A bucket seat in a turning simulator stands between two brackets, one on each side, that join its flanks to the floor. Taking the middle of the seat's travel as datum, each flank has two M8 threads 260 mm apart and 103 mm above the floor, and the seat must be able to stand in four places, 40 mm apart. The floor offers M8 bolts over two beams, 170 mm ahead of and behind the datum and 36 mm out from the seat's flank. A small bracket for a stop button also bolts on between them, with two M6 screws 20 mm either side of the datum, on the same line. With a 120 kg rider in the turning ball, each bracket takes up to 1 kN sideways at the height of the threads. The yearly need is 24.

A plain angle does this, bent once from laser-cut 5052 sheet, which takes the bend without cracking at an inner radius of 9 mm. It is 6 mm thick, 460 mm long and 116 mm high, with a 55 mm foot pointing away from the seat, where the bolts can be reached.

Sideways load is the hard case: 1 kN × 103 mm = 103 N m, which over the full length is 103,000 / (460 × 6² / 6) = 37 MPa at the bend. It is higher close to the two foot bolts, which the beams back from below.

The seat's four places are holes, not slots, because a slot could slip as the load reverses. Two groups of four 9 mm holes at 40 mm steps, all in one line, match the flank's threads. The foot has two 9 mm holes and two of 6.6 mm for the stop button. One shape serves left and right when turned round.

The model, in CadQuery:

```python
"""Seat bracket. x along the seat; it stands on z = 0 with its foot toward +y."""

import cadquery as cq

FLOOR_Z = -530
SEAT_BASE_L = 340
SEAT_UNDER = FLOOR_Z + 90
SEAT_BOLTS, SEAT_BOLT_Z = 130, SEAT_UNDER + 13
SEAT_STEP, SEAT_PLACES = 40, 4  # the step between the seat's places, and their number
SEAT_TRAVEL = (SEAT_PLACES - 1) * SEAT_STEP
BRACKET_L = SEAT_BASE_L + SEAT_TRAVEL
BRACKET_T = 6
BRACKET_FOOT = 55
BRACKET_TOP = SEAT_BOLT_Z + 13
BRACKET_BOLT = 36
BRACKET_SPAN = 340
STOP_SCREWS = 20
CLEAR = {3: 3.4, 4: 4.5, 5: 5.5, 6: 6.6, 8: 9, 10: 11}


def bent(foot, height, thick, radius):
    """The section of a sheet bent once, with its foot along y and the radius inside its bend."""
    bend = thick + radius
    return (
        cq.Workplane("YZ")
        .moveTo(foot, 0)
        .lineTo(bend, 0)
        .tangentArcPoint((0, bend), relative=False)
        .lineTo(0, height)
        .lineTo(thick, height)
        .lineTo(thick, bend)
        .tangentArcPoint((bend, thick), relative=False)
        .lineTo(foot, thick)
        .close()
    )


SEAT_ROW = [i * SEAT_BOLTS + k * SEAT_STEP - SEAT_TRAVEL / 2 for i in (-1, 1) for k in range(SEAT_PLACES)]
FOOT_ROW = [(BRACKET_SPAN / 2, CLEAR[8]), (STOP_SCREWS, CLEAR[6])]

bracket = bent(BRACKET_FOOT, BRACKET_TOP - FLOOR_Z, BRACKET_T, 1.5 * BRACKET_T).extrude(BRACKET_L / 2, both=True)
for x, d in FOOT_ROW:
    bracket = (
        bracket.copyWorkplane(cq.Workplane("XY"))
        .pushPoints([(-x, BRACKET_BOLT), (x, BRACKET_BOLT)])
        .circle(d / 2)
        .cutThruAll()
    )
bracket = (
    bracket.copyWorkplane(cq.Workplane("XZ"))
    .pushPoints([(x, SEAT_BOLT_Z - FLOOR_Z) for x in SEAT_ROW])
    .circle(CLEAR[8] / 2)
    .cutThruAll()
)

result = bracket
```
